Users clamp a centrifuge rotor to its motor shaft with a nut, often several times a day. This part lies between the turning nut and the aluminium rotor and takes the wear.

- It lies in a pocket 22 mm across, whose floor corner has a 1 mm radius. The floor has a central hole of 14.5 mm with a rounded edge.
- An M8 stud comes up through the hole and ends 9.5 mm above the pocket floor. The nut needs at least 7 mm of it.
- The nut is soft austenitic stainless, with a flange 19 mm across.
- Clamp force reaches 3.1 kN.
- From −20 to 121 °C it must not press outward on the pocket.
- It meets steam, detergent and ethanol.
- 1,000 are needed a year.

A plain washer does this job. It is turned from 17-4PH bar, bought aged to about 33 HRC, so it is harder than the nut that rubs on it and also resists steam.

At 2 mm thick it leaves 7.5 mm of stud for the nut. The 9 mm hole clears the stud.

The outside is 21.9 mm, a slip fit. Aluminium shrinks more than steel, but from 20 to −20 °C that closes the gap by only about 0.01 mm, so the washer stays loose.

A 1 mm chamfer on the lower edge clears the pocket's corner radius, and the washer lies flat. Its bearing ring on the aluminium is about 118 mm², so 3.1 kN presses at 26 MPa. Both sides are faced, so that the nut lands square.

The part in CadQuery (millimetres):

```python
"""Nut seat. Z is measured from the foot of the rotor's skirt, which puts the pocket floor at 20.5."""

import cadquery as cq

ROUND = 1
BOSS_Z = 1
CONE_LENGTH = 19.5
SEAT_D, SEAT_PLAY, SEAT_T, STUD_HOLE_D = 22, 0.1, 2, 9  # a slip fit, which leaves the hub free of stress at rest
SEAT_Z = BOSS_Z + CONE_LENGTH

result = (
    cq.Workplane("XY", origin=(0, 0, SEAT_Z))
    .circle((SEAT_D - SEAT_PLAY) / 2)
    .circle(STUD_HOLE_D / 2)
    .extrude(SEAT_T)
    .faces("<Z")
    .edges(cq.selectors.RadiusNthSelector(-1))
    .chamfer(ROUND)
)
```
